- Closes the side opening of a welding robot's shoulder, and keeps spatter and metal dust off a servo and its wiring. Fitters open it to change the servo.
- Datum: the joint's axis on the housing's machined face, x towards the servo.
- The face's outline is drawn round three circles: radius 92 at (0, 0), and radius 40 at (134, 50) and (134, -50). The opening lies 18 mm inside it.
- M5 threads: (-83, 0), (20, ±82.5), (110, ±81.5), (165, ±41).
- A seal on the face is 1.2 mm thick when closed.
- The servo's round end, 64 mm across, stands 33 mm out of the face at (75, 0). A plug on its flank, 11 mm above the face, needs room to 63 mm from the servo's centre.
- People lean on it and tools knock it.
- 600 a year.

The servo stands 33 mm out of the housing, so a flat lid won't do. The cover is a shallow tub, 40 mm high with a 4 mm wall. That leaves 36 mm inside, and with the seal 4.2 mm over the servo's end.

It is sand-cast in A356. A few hundred a year suits a simple pattern, and a cast wall stands up to knocks. The sides lean in by 12°, so the pattern draws easily, and they still leave room for the plug and its leads. The top edge is rounded by 6 mm.

The rim follows the housing's outline, 266 by 184 mm, and is 6 mm thick. The tub starts 17 mm in from the edge, which leaves a flat band for the seven screws. Only two things are machined: the rim's underside, faced flat for the seal, and the 5.5 mm holes with their 10 mm seats, cut 0.5 mm into the rim so that the heads bear squarely.

CAD program (FreeCAD, mm):

```python
"""Shoulder cover. z = 0 is the rim's underside, which lies on the seal, 1.2 mm out from the housing's face."""

import math
import FreeCAD as App
import Part
from FreeCAD import Vector

DRAFT = 1.5
STOCK = 3
CLEAR = {3: 3.4, 4: 4.5, 5: 5.5, 6: 6.6, 8: 9, 10: 11, 12: 13}
SHOULDER_LID = [(0, 0, 92), (134, -50, 40), (134, 50, 40)]  # x towards the servo
SHOULDER_LID_SCREWS = [(-83, 0), (20, -82.5), (20, 82.5), (110, -81.5), (110, 81.5), (165, -41), (165, 41)]
FLANGE = 6
HIGH = 40
SLOPE = 12
EDGE = 6
WALL = 4
SCREW = 5


def polar(r, angle, about=(0, 0)):
    return about[0] + r * math.cos(math.radians(angle)), about[1] + r * math.sin(math.radians(angle))


def tangents(circles):
    """The outward direction, in degrees, of the straight that leaves each circle."""
    pairs = zip(circles, circles[1:] + circles[:1])
    return [math.degrees(math.atan2(b[1] - a[1], b[0] - a[0]) - math.acos((a[2] - b[2]) / math.dist(a[:2], b[:2]))) for a, b in pairs]


def inset(circles, by):
    """The outline moved inward."""
    return [(u, v, r - by) for u, v, r in circles]


def outline(circles, z):
    """The wire of a string drawn round the circles."""
    normals = tangents(circles)
    edges = []
    for k, (u, v, r) in enumerate(circles):
        come, go, following = normals[k - 1], normals[k], circles[(k + 1) % len(circles)]
        arc = (go - come) % 360
        edges.append(Part.Arc(*(Vector(*polar(r, come + arc * f, (u, v)), z) for f in (0, 0.5, 1))).toShape())
        start = Vector(*polar(r, go, (u, v)), z)
        end = Vector(*polar(following[2], go, following[:2]), z)
        edges.append(Part.LineSegment(start, end).toShape())
    return Part.Wire(edges)


def drafted(circles, start, end, edge, slope=DRAFT):
    """An outline that narrows from start to end, with the far edge rounded."""
    by = (end - start) * math.tan(math.radians(slope))
    body = Part.makeLoft([outline(circles, start), outline(inset(circles, by), end)], True, True)
    return body.makeFillet(edge, [e for e in body.Edges if e.CenterOfMass.z > end - 0.001])


def crown(wall, low, edge):
    lean = math.tan(math.radians(SLOPE))
    by = wall * math.hypot(1, lean) + (low - FLANGE) * lean
    return drafted(inset(CROWN, by), low, HIGH - wall, edge, SLOPE)


def cover_outside():
    """A cover lies on z = 0: a flat rim and a crown."""
    body = drafted(SHOULDER_LID, -2, FLANGE, 1.5).fuse(crown(0, FLANGE - 1, EDGE)).removeSplitter()
    foot = outline(CROWN, FLANGE)
    corner = [
        e for e in body.Edges
        if abs(e.CenterOfMass.z - FLANGE) < 0.001
        and all(abs(v.Z - FLANGE) < 0.001 for v in e.Vertexes)
        and e.distToShape(foot)[0] < 0.01
    ]
    return body.makeFillet(3, corner)


def cover_room():
    return crown(WALL, -3, 1.5)


CROWN = inset(SHOULDER_LID, 17)

cover = cover_outside().cut(cover_room())

# rim
cover = cover.cut(Part.Face(outline(inset(SHOULDER_LID, -2), 0)).extrude(Vector(0, 0, -2 * STOCK)))

# screw seats
for x, y in SHOULDER_LID_SCREWS:
    cover = cover.cut(Part.makeCylinder(SCREW, 1.5, Vector(x, y, FLANGE - 0.5)))

# screws
for x, y in SHOULDER_LID_SCREWS:
    cover = cover.cut(Part.makeCylinder(CLEAR[SCREW] / 2, FLANGE + 1, Vector(x, y, 0)))

result = cover
Part.show(result)
```
